The copper blades of a 4000 A disconnector need more surface to shed heat into still air, and more stiffness against sideways bending. A strip along each long edge of a blade's outer face should give both. A switch has six blades, so 3600 strips a year.

The blade is 300 x 140 x 20 mm. Measured from its middle, six M6 threads lie along each edge, 44 mm apart and 14 mm in from the edge. Near the upper edge a loose 6 mm pin lies in a cross hole, 20 mm in from the edge, and the strip must keep it from coming out.

Steel pressure plates stand on the blade's face 132 mm either side of the middle. Between there they pass 15 mm above the face, up to 20 mm from the edges. The tie bolts' heads reach 27 mm out from the face, and the strip may stand no farther out.

The blades work at 12 kV. In a 125 kA fault the two of a pair attract each other with up to about 11 kN per metre.

An angle does both jobs: one leg lies on the blade, and the other stands out as a cooling fin and a stiffening rib. It is cut by laser from 2.5 mm copper sheet, folded and tinned. Copper carries the blade's heat out into the fin.

The standing lip is 17 mm high, well inside the tie bolts' 27 mm. It adds about 8000 mm² of surface, so two strips add 16,000 mm² to an outer face of 42,000 mm². Its outer side is level with the blade's edge.

The flat leg is 27 mm wide. The loose pin's hole ends 23 mm from the edge, so the leg covers it. At 2.5 mm thick the leg also passes under the pressure plates.

The plates' feet start 132 mm from the middle. A length of 258 mm stops 3 mm short of them at each end.

Six 6.6 mm holes match the blade's threads. The bend has a 2.5 mm inside radius, and the lip's end corners are rounded by 2 mm against corona.

CAD program (CadQuery, mm):

```python
"""Edge strip. An angle that stiffens and cools the blade; its lip's outer face lies at y = 0."""

import cadquery as cq

edge_radius = 2
blade_height = 140
strip_length, strip_width, strip_lip, strip_thick = 258, 27, 17, 2.5
strip_screws, strip_screw_pitch, strip_screw_z, strip_thread = 6, 44, 56, 6
clear = {4: 4.5, 6: 6.6, 8: 9, 10: 11, 12: 13.5, 16: 17.5}

strip = (
    cq.Workplane("YZ")
    .polyline([(0, 0), (0, strip_lip), (-strip_thick, strip_lip), (-strip_thick, strip_thick), (-strip_width, strip_thick), (-strip_width, 0)])
    .close()
    .extrude(strip_length / 2, both=True)
)
strip = strip.edges("|X").edges(cq.selectors.NearestToPointSelector((0, -strip_thick, strip_thick))).fillet(strip_thick)
strip = strip.edges("|X").edges(cq.selectors.NearestToPointSelector((0, 0, 0))).fillet(2 * strip_thick)
strip = strip.edges("|Y").edges(">Z").fillet(edge_radius)  # against corona
strip = (
    strip.copyWorkplane(cq.Workplane("XY", origin=(0, strip_screw_z - blade_height / 2, strip_thick)))
    .rarray(strip_screw_pitch, 1, strip_screws, 1)
    .hole(clear[strip_thread])
)

result = strip
```
